Job: an upright carrier for the electrics in our machine's cabinet, wired on the bench and then set on the base. Datum: x 0 at its left edge, y 0 at its rear face, z 0 on the base.

On the rear face, centres as x, z:
- supply, 129 high, 97 wide, 0.34 kg: (51, 176), M3 threads at ±38.5, ±40
- driver, 0.24 kg: (125, 178), M3 at ±56 in height
- driver, 0.10 kg: (128, 61), M3 at ±39.5 in height
- board, 80 x 64: (66, 49), M3 at ±35, ±27, clear of the plate
- terminal strip: (14, 61), M2.5 at ±4 across
- M4 earth point: (16, 19)

An 18 x 26 mm plug passes through at (23, 96). The base has M4 threads at x 12 and 132, 14 and 38 mm in front of the rear face. In front, a unit fills x 10 to 134, z 19.5 to 119.5, from 12 mm away. Below, x -2 to 146 is free; the roof is at z 262. Supply and board need air behind them. 200 a year.

A flat sheet 243 mm high, with about 0.7 kg on one side, would sway on a single foot flange. So the plate is a channel: 144 mm wide, with two wings folded forwards and a foot folded in under each. The wings are 46 mm deep at the foot, which spreads the two screws on each side, and taper to 14 mm at the top. They pass outside the unit in front, and their feet reach under it.

Galvanised DX51D, 1.5 mm thick, needs no paint, so the earth stud's lug meets bare metal. Laser cutting makes every opening in the blank.

The drivers get self-clinching nuts and the board gets pressed-in standoffs, so one hand can fit them from behind. The supply has its own threads and takes plain 3.4 mm holes. The plug's window is 22 x 29 mm, with 2 mm over the plug and 1 mm under it. With 2 mm under it too, the lower edge would be 5 mm from the centre of the board's standoff at (31, 76), and a pressed-in M3 standoff needs about 6 mm, or the edge bulges and the grip weakens. The smaller window leaves it 6 mm. Two more windows, 56 x 90 and 54 x 44 mm, let air reach supply and board.

The part in OpenSCAD (millimetres):

```openscad
// Electrical plate. A channel: two wings brace it, and each stands on a foot with two screws.
//
// Drawn in the machine's frame: the brief's datum is at x 30, y 293.5, z 27, and y grows to the rear.

$fn = 96;
eps = 0.01;

// ISO 273, medium
CLEAR_2_5 = 2.9;
CLEAR_3 = 3.4;
CLEAR_4 = 4.5;
CLINCH_3 = 4.2;  // self-clinching nut: shank

BASE_T = 15;
FOOT_H = 12;
DECK = FOOT_H + BASE_T;
SHEET = 1.5;
BEND = 2 * SHEET;  // outside radius
RELIEF = 2;
FLANGE = 18;
CAB_X = 194;
TOWER_X = 10;
TOWER_MID = (CAB_X + TOWER_X) / 2;
STATION_Z = 96.5;
STATION_INLET = [TOWER_MID - 49, STATION_Z + 26.5];  // places on the panel are [x, z]

// the electrical plate; its wings taper from foot to top
PANEL_Y = 293.5;
PANEL_X = [30, 174];
PANEL_TOP = 270;
PANEL_WING = [46, 14];
PANEL_SCREWS = [for (x = [PANEL_X[0] + 12, PANEL_X[1] - 12], y = [14, 38]) [x, PANEL_Y - y]];

// for the station's plug, and behind supply and board
PLUG_WINDOW = [22, 29];
AIR_WINDOWS = [[[81, 203], [56, 90]], [[96, 76], [54, 44]]];
PLUG_WINDOW_UP = 0.5;  // its middle lies above the plug's: the lower edge keeps 6 from the centre of the board's standoff
WINDOW_R = 3;

STUD_AT = [46, 46];
STRIP_AT = [44, 88];
STRIP_PITCH = 8;
SUPPLY = [81, 203];
SUPPLY_SCREWS = corners(77, 80);
SLIDE_DRIVER = [155, 205];
SLIDE_DRIVER_PITCH = 112;
FEED_DRIVER = [158, 88];
FEED_DRIVER_PITCH = 79;
BOARD_W = 80;
BOARD_H = 64;
BOARD = [96, 76];
BOARD_HOLES = corners(BOARD_W - 10, BOARD_H - 10);
BRIDGE_T = 3;

left = PANEL_X[0];
right = PANEL_X[1];
low = DECK + BEND;
back = PANEL_Y - BEND;
toe = PANEL_Y - PANEL_WING[0];
brow = PANEL_Y - PANEL_WING[1];
BROW_R = 3;

function corners(a, b) = [for (i = [-1, 1], j = [-1, 1]) [i * a / 2, j * b / 2]];

function arc(c, r, from, to, steps = 24) =
    [for (k = [0 : steps]) let (a = from + (to - from) * k / steps) c + r * [cos(a), sin(a)]];

// Round holes through the upright sheet, at [x, z]
module pierce(d, places)
    for (p = places)
        translate([p[0], PANEL_Y, p[1]])
            rotate([90, 0, 0])
                cylinder(d = d, h = 2.2 * BRIDGE_T, center = true);

module window(at, size)
    translate([at[0], PANEL_Y, at[1]])
        rotate([90, 0, 0])
            linear_extrude(2 * (SHEET + eps), center = true)
                offset(r = WINDOW_R)
                    square(size - 2 * [WINDOW_R, WINDOW_R], center = true);

// The upright sheet with the bends to both wings
module panel() {
    l = [left + BEND, back];
    r = [right - BEND, back];
    translate([0, 0, low + RELIEF])
        linear_extrude(PANEL_TOP - low - RELIEF)
            polygon(concat(
                [[right, back - 1]],
                arc(r, BEND, 0, 90),
                arc(l, BEND, 90, 180),
                [[left, back - 1], [left + SHEET, back - 1]],
                arc(l, SHEET, 180, 90),
                arc(r, SHEET, 90, 0),
                [[right - SHEET, back - 1]]
            ));
}

module wing() {
    turn = 90 - atan2(brow - toe, PANEL_TOP - low - FLANGE);
    brow_centre = [brow + BROW_R * tan(turn / 2), PANEL_TOP - BROW_R];
    translate([left, 0, 0])
        rotate([90, 0, 90])
            linear_extrude(SHEET)
                polygon(concat(
                    [
                        [toe, low],
                        [back - RELIEF, low],
                        [back - RELIEF, low + RELIEF],
                        [back, low + RELIEF],
                        [back, PANEL_TOP]
                    ],
                    arc(brow_centre, BROW_R, 90, 90 + turn),
                    [[toe, low + FLANGE]]
                ));
}

module foot() {
    c = [left + BEND, low];
    translate([0, back - RELIEF, 0])
        rotate([90, 0, 0])
            linear_extrude(back - RELIEF - toe)
                polygon(concat(
                    [[left, low + 1]],
                    arc(c, BEND, 180, 270),
                    [[left + FLANGE, DECK], [left + FLANGE, DECK + SHEET]],
                    arc(c, SHEET, 270, 180),
                    [[left + SHEET, low + 1]]
                ));
}

module side() {
    wing();
    foot();
}

difference() {
    union() {
        panel();
        side();
        translate([left + right, 0, 0])
            mirror([1, 0, 0])
                side();
    }

    window(STATION_INLET + [0, PLUG_WINDOW_UP], PLUG_WINDOW);
    for (w = AIR_WINDOWS)
        window(w[0], w[1]);

    for (p = PANEL_SCREWS)
        translate([p[0], p[1], DECK])
            cylinder(d = CLEAR_4, h = 2.2 * BRIDGE_T, center = true);

    pierce(CLEAR_3, [for (p = SUPPLY_SCREWS) SUPPLY + p]);
    pierce(CLINCH_3, [for (s = [-1, 1]) SLIDE_DRIVER + [0, s * SLIDE_DRIVER_PITCH / 2]]);
    pierce(CLINCH_3, [for (s = [-1, 1]) FEED_DRIVER + [0, s * FEED_DRIVER_PITCH / 2]]);
    pierce(CLINCH_3, [for (p = BOARD_HOLES) BOARD + p]);
    pierce(CLEAR_2_5, [for (s = [-1, 1]) STRIP_AT + [s * STRIP_PITCH / 2, 0]]);
    pierce(4, [STUD_AT]);
}
```
